Each rear wheel of a combat robot is split at its mid-plane, so that an endless 17 × 11 mm V-belt can be laid in and tightened as the halves close; this part is one half, and four are needed a year. Outward from the mid-plane, a 1 mm shim fills the first millimetre, a bonded tyre of 120 mm bore lies from 14 to 39 mm, and the axle's 70 mm flange, with four M6 threads on a 56 mm circle, meets the inner half at 18 mm; the axle itself is 40 mm across, and a fixed 72 mm bearing housing reaches in to 29 mm. The wheel takes 77 N·m and landings of 10 kN.

One shape serves as both inner and outer half, so the wheel needs a single drawing. A 17 mm web fits the 40 mm axle and ends at 18 mm from the mid-plane. On the inner half it bears on the axle's flange; on the outer half it carries the screw heads.

Outside the web, a dish 100 mm across clears the bearing housing by 14 mm all round and leaves a 10 mm rim under the tyre. Half of a 34° belt groove, 16.5 mm wide and 15 mm deep when closed, is cut at the joint. Taking out a shim brings the flanks together and lifts the belt.

Four 6.6 mm holes have counterbores 8.5 mm deep. At 77 N·m each screw sees about 690 N, which clamping friction can hold. The half is turned from 6061 in two chuckings, then drilled.

The model, in FreeCAD:

```python
"""Rear half."""

import math

import FreeCAD as App
import Part
from FreeCAD import Vector

CLEAR = {3: 3.4, 4: 4.5, 5: 5.5, 6: 6.6, 8: 9, 10: 11, 12: 13, 16: 17}
EDGE = 0.6  # chamfer of turned edges and lead-ins


def polar(r, angle, centre=(0, 0)):
    return (centre[0] + r * math.cos(math.radians(angle)), centre[1] + r * math.sin(math.radians(angle)))


def ring_of(pcd, count, start=0):
    return [polar(pcd / 2, start + 360 * k / count) for k in range(count)]


RIM_D = 120
WHEEL_IN_X, WHEEL_OUT_X = 322, 400
HALF_W = (WHEEL_OUT_X - WHEEL_IN_X) / 2
B_GROOVE_W, B_GROOVE, B_GROOVE_ANGLE = 16.5, 15, 34  # groove B of ISO 4183 for datum diameters up to 190
DISH_D = 100
REAR_DISH = 21
REAR_WHEEL_SCREWS = ring_of(56, 4)
WHEEL_CBORE_D = 10.5
REAR_CBORE_DEPTH = 8.5
BELT_SHIM_T = 1
REAR_AXLE_D = 40


def through(piece, points, d):
    """Holes right through the piece, along z."""
    return piece.cut([Part.makeCylinder(d / 2, 600, Vector(x, y, -300)) for x, y in points])


def sunk(piece, points, d, depth, z):
    """Flat-bottomed holes down into the face at height z."""
    return piece.cut([Part.makeCylinder(d / 2, depth, Vector(x, y, z - depth)) for x, y in points])


def groove_half_width(width, depth, angle):
    return width / 2 - depth * math.tan(math.radians(angle / 2))


floor = HALF_W - REAR_DISH
axle_r, dish_r, rim_r = REAR_AXLE_D / 2, DISH_D / 2, RIM_D / 2
low = groove_half_width(B_GROOVE_W, B_GROOVE, B_GROOVE_ANGLE)

# Half section (radius, z), with half of the V-groove at the joint face
section = [
    (axle_r + EDGE, BELT_SHIM_T),
    (rim_r - B_GROOVE, BELT_SHIM_T),
    (rim_r - B_GROOVE, low),
    (rim_r, B_GROOVE_W / 2),
    (rim_r, HALF_W - EDGE),
    (rim_r - EDGE, HALF_W),
    (dish_r + EDGE, HALF_W),
    (dish_r, HALF_W - EDGE),
    (dish_r, floor),
    (axle_r + EDGE, floor),
    (axle_r, floor - EDGE),
    (axle_r, BELT_SHIM_T + EDGE),
]
outline = Part.makePolygon([Vector(r, 0, z) for r, z in section + section[:1]])
half = Part.Face(outline).revolve(Vector(0, 0, 0), Vector(0, 0, 1), 360)
half = through(half, REAR_WHEEL_SCREWS, CLEAR[6])
half = sunk(half, REAR_WHEEL_SCREWS, WHEEL_CBORE_D, REAR_CBORE_DEPTH, floor)

result = half
Part.show(result)
```
